This is the root of a rover's upper arm. It joins the shoulder's gear housing to the arm's tube.
- Datum: shoulder axis is z, the arm points along x, y is up.
- Gear housing: aluminium, z = -25.5 to 25.5, 85 across, and 88 across above z = 3. It goes in from +z. From its lower end run five grooves, 6 wide, 4 deep and 16 long, at 0, ±30 and ±60° from x.
- Tube: 36 outside, begins at x = 47, has 5.1 cross holes along y at x = 56 and 73.
- Peak torque 90 N m; the level arm bends the tube with 45 N m at the joint.
- The arm swings down to 15° below level, over cables that lie 57 below the axis.
- One a year.

A round socket and a tube socket at right angles, with keys inside, are awkward to mill and simple to sinter, so this is PA12, 51 wide like the gear housing.

The socket has 0.2 of play for glue. Five lugs, 15.5 long, stand in the housing's grooves on the tube's side, where the body is thick. At 90 N m each takes about 440 N on 3.9 × 15.5 mm, 7 MPa, so the torque doesn't hang on the glue alone. Round the back the wall thins to 3.9, and to 2.4 over the wider end.

The tube sits 35 deep, up to x = 82, glued and held by two M5 bolts. Their holes are reamed to 5.1, so they clock the tube while the glue sets.

The block reaches 36 above the arm's line but only 24 below it. The cut-back underside leaves the cables room when the arm points down.

The part in build123d (millimetres):

```python
"""Shoulder hub."""

import math
from functools import cache
from typing import NamedTuple
from build123d import *

class Turned(NamedTuple):
    """A lathe piece along z from start. Steps are (diameter, z where it ends), grooves (diameter, z, width)."""
    start: float
    outside: list
    inside: list = ()
    grooves: list = ()
    centre: list = ()


class Bearing(NamedTuple):
    code: str
    bore: float
    outer: float
    width: float
    grams: float

    @property
    def seat(self):
        return self.outer - TIGHT

    @property
    def nylon_seat(self):
        return self.outer - NYLON_TIGHT


class Reducer(NamedTuple):
    """A strain wave cup set and its hub. z is the joint's axis, 0 in the middle of the hub."""
    outer: float
    width: float
    circle: float
    screw: float
    screw_length: float
    cup: float
    cup_depth: float
    boss: float
    boss_bore: float
    boss_circle: float
    boss_screws: int
    boss_screw: float
    boss_screw_length: float
    hub: float
    hub_rise: float
    seat: float
    half: float
    bearing: Bearing
    flange: float
    flange_thick: float
    flange_circle: float
    lid_screw_length: float
    dowels: int
    dowel: tuple


X, Y, Z = (1, 0, 0), (0, 1, 0), (0, 0, 1)
B6808 = Bearing("6808", 40, 52, 7, 33)
LEAD_IN, TIGHT, NYLON_TIGHT, GLUE_GAP, PILOT_PLAY = 0.4, 0.01, 0.08, 0.1, 0.02
LUG_W, LUG_DEEP = 6, 4  # the lugs of a printed socket, which key the metal piece that is glued into it
SLIP = 0.2
SNUG = 5.1  # an M5 cross bolt's hole, which clocks the tube while its glue sets
TUBE = 36
BOLT_SEAT = 21.5
LARGE = Reducer(85, 10, 75, 4, 20, 63.5, 21.8, 40, 20, 30, 8, 6, 16, 25.1, 5.2, 6, 25.5, B6808, 66, 15.5, 52, 16, 3, (8, 28))  # size 25
HUB_WALL = 4
BARREL_FLOOR, BARREL_COLLAR, BARREL_STEP, BARREL_LUGS, BARREL_LUG_L = 9, 1.5, 3, (-60, -30, 0, 30, 60), 16
SHOULDER_BLOCK, UPPER_TUBE_X, SHOULDER_BOLTS = (82, -24, 36), (47, 280), (56, 73)


def on(point, normal=Z, x_dir=None):
    """A place whose z points along normal."""
    return (Plane(point, x_dir, normal) if x_dir else Plane(point, z_dir=normal)).location


def polar(radius, angle):
    return radius * math.cos(math.radians(angle)), radius * math.sin(math.radians(angle))


def rods(d, z0, z1, points=((0, 0),), frame=Location(), mode=Mode.ADD):
    """Round bars along the frame's z."""
    with Locations(*[frame * Pos(x, y, (z0 + z1) / 2) for x, y in points]):
        Cylinder(d / 2, abs(z1 - z0), mode=mode)


def holes(d, z0, z1, points=((0, 0),), frame=Location()):
    rods(d, z0, z1, points, frame, Mode.SUBTRACT)


def lead_in(d, z, way, frame=Location()):
    """Chamfers the mouth at z of a bore that opens toward way (1 or -1)."""
    wide, narrow = d / 2 + 2 * LEAD_IN, d / 2 - LEAD_IN
    with Locations(frame * Pos(0, 0, z - way * LEAD_IN / 2)):
        Cone(*(narrow, wide)[::way], 3 * LEAD_IN, mode=Mode.SUBTRACT)


def tangents(discs):
    """The corners of the polygon that joins discs (x, y, radius), given anticlockwise, by their outer tangents."""
    points = []
    for (x0, y0, r0), (x1, y1, r1) in zip(discs, [*discs[1:], discs[0]]):
        normal = math.degrees(math.atan2(y1 - y0, x1 - x0) - math.acos((r0 - r1) / math.hypot(x1 - x0, y1 - y0)))
        c, s = polar(1, normal)
        points.append(((x0 + r0 * c, y0 + r0 * s), (x1 + r1 * c, y1 + r1 * s), normal))
    return points


def hull(discs, z=0):
    """The face that a band round the discs encloses."""
    runs = tangents(discs)
    with BuildSketch(Plane.XY.offset(z)) as face:
        with BuildLine():
            for (x, y, r), before, after in zip(discs, [runs[-1], *runs], runs):
                middle = polar(r, before[2] + (after[2] - before[2]) % 360 / 2)
                if r:
                    ThreePointArc(before[1], (x + middle[0], y + middle[1]), after[0])
                Line(after[0], after[1])
        make_face()
    return face.sketch


def lugs(d, angles, z, play=0):
    """The grooves in a round of diameter d; with play, the lugs that stand in them."""
    with BuildSketch(Plane.XY.offset(z)) as faces:
        with Locations(*[Rot(0, 0, angle) * Pos(d / 2, 0) for angle in angles]):
            SlotOverall(2 * (LUG_DEEP - play), LUG_W - 2 * play)
        Circle(d / 2 + 1, mode=Mode.INTERSECT)
    return faces.sketch


def cross_bolts(frame, places, d=SNUG):
    """Holes and seats for M5 bolts along the frame's x, across a tube that lies along its z."""
    for s in places:
        bolt = frame * on((0, 0, s), X)
        holes(d, -BOLT_SEAT, BOLT_SEAT, frame=bolt)
        holes(10, BOLT_SEAT, 3 * BOLT_SEAT, frame=bolt)
        holes(12.5, -3 * BOLT_SEAT, -BOLT_SEAT, frame=bolt)


ALONG_X = on((0, 0, 0), X, Y)  # z along the link, x across it in the arm's plane


def barrel(size):
    return Turned(-size.half, [(size.outer, size.seat - BARREL_STEP), (size.outer + 2 * BARREL_COLLAR, size.half)],
                  [(size.bearing.seat, size.bearing.width - size.half), (size.bearing.outer - 4, BARREL_FLOOR - size.half),
                   (size.cup + 3, size.seat), (size.outer + PILOT_PLAY, size.half)])


def reducer_room(size):
    """A hub's socket for its barrel, which enters from +z and stops on its collar."""
    (waist, step), (collar, _) = barrel(size).outside
    holes(waist + SLIP, -size.half, step)
    holes(collar + SLIP, step, size.half)
    lead_in(collar + SLIP, size.half, 1)
    extrude(lugs(waist, BARREL_LUGS, -size.half, GLUE_GAP), BARREL_LUG_L - 0.5)


def hub_radius(size):
    return size.outer / 2 + HUB_WALL


def tube_socket(start, mouth, bolts, frame=ALONG_X):
    """Bores a socket along x for an arm tube, with its cross bolts."""
    holes(TUBE + SLIP, start, mouth, frame=ALONG_X)
    lead_in(TUBE + SLIP, mouth, 1 if mouth > start else -1, ALONG_X)
    cross_bolts(frame, bolts)


@cache
def make_shoulder_hub():
    """Its underside is cut back, so that the cables have room when the arm reaches down."""
    end, low, high = SHOULDER_BLOCK
    with BuildPart() as hub:
        extrude(hull([(0, 0, hub_radius(LARGE)), (end - 3, low + 3, 3), (end - 3, high - 3, 3)], -LARGE.half), 2 * LARGE.half)
        chamfer(hub.edges().group_by(Axis.Z)[0] + hub.edges().group_by(Axis.Z)[-1], 1)
        reducer_room(LARGE)
        tube_socket(UPPER_TUBE_X[0], end, SHOULDER_BOLTS)
    return hub.part


result = make_shoulder_hub()
```
